- This hand lever shuts the folding joint of a drone's arm by drawing two links tight with 10 kN.
- Datum: the lever's pivot; x along the shut lever toward its free end, y toward the arm.
- Pivot: a 12 mm steel pin in a lined bush, 14 mm outside and 20 long. The pin is eccentric by 0.8 mm and is turned to set the pull, from 38° before the middle of its throw, where the datum is taken, to about 38° past it. This shifts the lever by up to 1 mm along x, away from the links' fixed pin.
- Links: 5 mm thick, one on each side, with 0.3 mm of play. Their moving pin is 10 mm, in a bush 12 mm outside and 10 long, at (23.9, 2.1). Their fixed pin is at (−22, 0). They bow round the pivot on the side away from the arm: their ends have a radius of 9.5 mm, their middle has one of 16 mm about (0, −12.5), and they leave a gap of 10.5 mm radius about the pivot. Once the fixed pin is out, they swing out by 60° on the lever and must stop there.
- Arm: a slot 21.4 mm wide; its flank is at y = 12.5. The lever rests there when shut and must stop at 45° open.
- An 8 mm locking pin passes near (50, 0.5) when it is shut.
- One hand must work it, in gloves and rain.
- 160 a year.

Ten kilonewtons act on a short crank, so I mill the lever from 7075-T6 flat bar, 21 mm thick to fill the slot with 0.4 mm of play. It is held on a carrier, which the second set-up faces off.

The handle reaches 175 mm from the pivot. That should bring the closing force to about 170 N, an estimate to be tested. When shut, the links' line passes 1 mm beyond the pivot, so their pull presses the lever against the arm with 10 kN × 1 mm = 10 N m.

Around the crank both faces are sunk to a 10 mm web. This gives each link 5.5 mm, enough for its thickness and play. A round hub keeps the full 21 mm at the pivot.

Two rounded heels meet the arm's flank at 45° and stop the lever there. The eye for the locking pin is 9.5 mm, which leaves the 8 mm pin 0.75 mm each way, and stands 0.6 mm nearer the pivot than the pin does. The eccentric shifts it by up to 1 mm, to 0.4 mm beyond the pin, so the pin still enters after the eccentric has been set.

CAD program (build123d, mm):

```python
"""Latch lever."""

import math
from build123d import *

FLANGE_W = 110
PIN_Y = 67.5
HEEL_R = 3
LEVER_HEEL_REACH = (4, 8)
LATCH_X, LEVER_T, LEVER_L, LEVER_SWING = 11, 21, 175, 45
LEVER_WEB = 10
LEVER_HUB_R = 10
LEVER_KNEE = 100
KNOB_R = 8
CRANK, OVER_CENTRE = 24, 5  # from the lever's pivot to the links' pin, and the degrees that this stands past dead centre
LINK_R = 9.5
LINK_BOW = 16
LINK_PIN_D = 10
LINK_SWING = 60
WAIST_D = 12
LEVER_BUSH = (14, WAIST_D, 20)
CRANK_BUSH = (12, LINK_PIN_D + 0.04, LEVER_WEB)
SAFETY_AT = (61, -67)
LEVER_EYE_D, LEVER_EYE_BACK = 9.5, 0.6  # the eye for the locking pin, and how far it stands back toward the pivot to allow for the eccentric's shift
LEAD_IN, PRESS = 0.5, 0.03  # chamfer at the mouth of a fit, and how far a bush's hole is reamed under size
DOWN = (Align.CENTER, Align.CENTER, Align.MAX)
FLIP = Rot(180, 0, 0)


def sin(degrees):
    return math.sin(math.radians(degrees))


def cos(degrees):
    return math.cos(math.radians(degrees))


def drill(places, diameter, depth):
    with Locations(*places):
        Cylinder(diameter / 2, depth, align=DOWN, mode=Mode.SUBTRACT)


def lead_in(places, diameter):
    with Locations(*places):
        Cone(diameter / 2 - LEAD_IN, diameter / 2 + LEAD_IN, 2 * LEAD_IN, align=DOWN, mode=Mode.SUBTRACT)


def belt(*wheels):
    """The outline round circles (x, y, r) that are listed anticlockwise; r = 0 is a corner."""
    ways = [math.degrees(math.atan2(b[1] - a[1], b[0] - a[0]) - math.acos((a[2] - b[2]) / math.dist(a[:2], b[:2]))) for a, b in zip(wheels, wheels[1:] + wheels[:1])]
    rim = lambda wheel, way: (wheel[0] + wheel[2] * cos(way), wheel[1] + wheel[2] * sin(way))
    with BuildSketch() as s:
        with BuildLine():
            for k, wheel in enumerate(wheels):
                if wheel[2]:
                    ThreePointArc(rim(wheel, ways[k - 1]), rim(wheel, ways[k - 1] + (ways[k] - ways[k - 1]) % 360 / 2), rim(wheel, ways[k]))
                Line(rim(wheel, ways[k]), rim(wheels[(k + 1) % len(wheels)], ways[k]))
        make_face()
    return s.sketch


def swung(turn, x, y):
    return x * cos(turn) - y * sin(turn), x * sin(turn) + y * cos(turn)


def heel(turn, reach):
    """Centre of a stop heel, from the pivot; it meets the arm's flank once the lever has opened by 180 degrees less than turn."""
    return swung(turn, reach, FLANGE_W / 2 + HEEL_R - PIN_Y)


CRANK_AT = swung(OVER_CENTRE, CRANK, 0)
LEVER_EYE = (SAFETY_AT[0] - LATCH_X - LEVER_EYE_BACK, SAFETY_AT[1] + PIN_Y)
LEVER_FITS = [((0, 0), LEVER_BUSH[0] - PRESS), (CRANK_AT, CRANK_BUSH[0] - PRESS)]
BOW_AT = (0, -12.5)


def lever_outline():
    """Shut, it lies on the arm's flank; open, its heels do."""
    flank, back, knee, knob = PIN_Y - FLANGE_W / 2, -LATCH_X, LEVER_KNEE, (LEVER_L - KNOB_R, -7)
    heels = [(*heel(LEVER_SWING + 180, reach), HEEL_R) for reach in LEVER_HEEL_REACH]
    with BuildSketch() as s:
        Polygon((CRANK, back), (knob[0], back), (knob[0], back + 8), (knee, back + 10), (knee - 36, flank), (CRANK, flank), align=None)
        add(belt((0, 0, LATCH_X), (CRANK, back, 0), (CRANK, flank, 0)))
        add(belt((0, 0, LATCH_X), *heels))
        with Locations(knob):
            Circle(KNOB_R)
        fillet([v for v in s.vertices() if knee - 40 < v.X < knob[0]], 6)
    return s.sketch


def link_room():
    """Both faces of the lever are sunk here, round its hub; the slanted edge stops the links when they are swung out."""
    x, y = CRANK_AT[0] - BOW_AT[0], CRANK_AT[1] - BOW_AT[1]
    edge = math.degrees(math.atan2(y, x) + math.asin((LINK_BOW - LINK_R) / math.hypot(x, y))) + LINK_SWING
    near, far = (Vector(CRANK_AT) + Vector(swung(edge, -along, -LINK_R)) for along in (4, 20))
    with BuildSketch() as s:
        Polygon((-2 * LATCH_X, far.Y), far, near, (near.X, 2 * LATCH_X), (-2 * LATCH_X, 2 * LATCH_X), align=None)
        Circle(LEVER_HUB_R, mode=Mode.SUBTRACT)
    return s.sketch


with BuildPart() as p:
    extrude(lever_outline(), LEVER_T / 2, both=True)
    for k in (1, -1):
        extrude(Plane.XY.offset(k * LEVER_WEB / 2) * link_room(), k * LEVER_T, mode=Mode.SUBTRACT)
    for (at, diameter), thickness in zip([*LEVER_FITS, (LEVER_EYE, LEVER_EYE_D)], (LEVER_T, LEVER_WEB, LEVER_T)):
        drill([(*at, LEVER_T / 2)], diameter, LEVER_T)
        lead_in([(*at, thickness / 2), Pos(*at, -thickness / 2) * FLIP], diameter)

result = p.part
```
